- Half of the side wall round a tilting UV-C lamp panel. Two halves close the panel.
- Panel outline: 624 × 240, with corners cut 47 along and 21 across. Datum: the panel's middle, and the front of its rim.
- Rim: 3 mm plate from 0 to 3. Back: 2 mm plate from 49 to 51. Each has three tabs 20 wide on every long side, at -215, 0 and 215.
- A 2 mm cover lies in front of the rim, inside the wall.
- Pivot arms are screwed to both ends with M5, 25 from the middle and 21.5 behind the datum. Each half takes one screw at each end.
- The panel with its arms weighs about 3.5 kg and is pushed by hand to tilt it.
- Strong UV-C inside, rain outside.
- Yearly need: 320.

UV-C would make a plastic wall brittle, so the wall is 2 mm aluminium 5052, which also folds and welds well. A complete ring can't be folded in a brake, because it would close round the tool. Half a ring, from the middle of one end to the middle of the other, can. Both halves are the same piece, turned by 180°.

The strip is 56 mm deep. It stands 0.5 mm proud of the front cover and 2.5 mm behind the back, so both plates lie inside it. Four folds with an 8 mm inside radius follow the cut corners.

Six slots in the long side take the tabs of rim and back, with 0.1 mm of play a side. They set the depth of both plates, so the panel is its own welding jig. A 6.4 mm hole at each end takes a pressed-in M5 nut, because 2 mm of aluminium is too thin for a thread that carries the wing.

The model, in CadQuery:

```python
"""Wing wall. The origin lies in the panel's middle, 24.5 behind the front of the rim; z points toward the back."""

import cadquery as cq

THIN = 2
THICK = 3
CLINCH = {3: 4.2, 4: 5.4, 5: 6.4, 6: 8.7}  # holes for self-clinching nuts
PANEL_DEEP = 56
PANEL_CUT = (47, 21)
PANEL_BEND = 8
WING_X = 312
WING_Y = 120
WING_FACE = -26.5
WING_BACK = 24.5
WING_TABS, WING_TAB = (-215, 0, 215), 20
RAIL_SCREW = (25, -3)


def octagon(x, y, cut_x, cut_y):
    return [(x, cut_y - y), (x, y - cut_y), (x - cut_x, y), (cut_x - x, y), (-x, y - cut_y), (-x, cut_y - y), (cut_x - x, -y), (x - cut_x, -y)]


def panel_wall(x, y, start):
    """Half of a panel's wall, from the middle of one end to the middle of the other."""
    ring = (
        cq.Workplane("XY", origin=(0, 0, start))
        .polyline(octagon(x, y, *PANEL_CUT))
        .close()
        .extrude(PANEL_DEEP)
        .edges("|Z")
        .fillet(PANEL_BEND + THIN)
        .faces("|Z")
        .shell(-THIN)
    )
    other_half = (
        cq.Workplane("XY", origin=(0, -y, start - 1))
        .rect(2 * x + 2, 2 * y)
        .extrude(PANEL_DEEP + 2)
    )
    return ring.cut(other_half)


WING_RIM = WING_FACE + THIN


def make_wing_wall():
    wall = panel_wall(WING_X, WING_Y, WING_FACE - 0.5)
    for z, t in ((WING_RIM, THICK), (WING_BACK, THIN)):
        slots = (
            cq.Workplane("XZ", origin=(0, WING_Y, 0))
            .pushPoints([(x, z + t / 2) for x in WING_TABS])
            .rect(WING_TAB + 0.2, t + 0.2)
            .extrude(THIN)
        )
        wall = wall.cut(slots)
    screws = cq.Workplane("YZ").center(*RAIL_SCREW).circle(CLINCH[5] / 2).extrude(WING_X, both=True)
    return wall.cut(screws)


result = make_wing_wall()
```
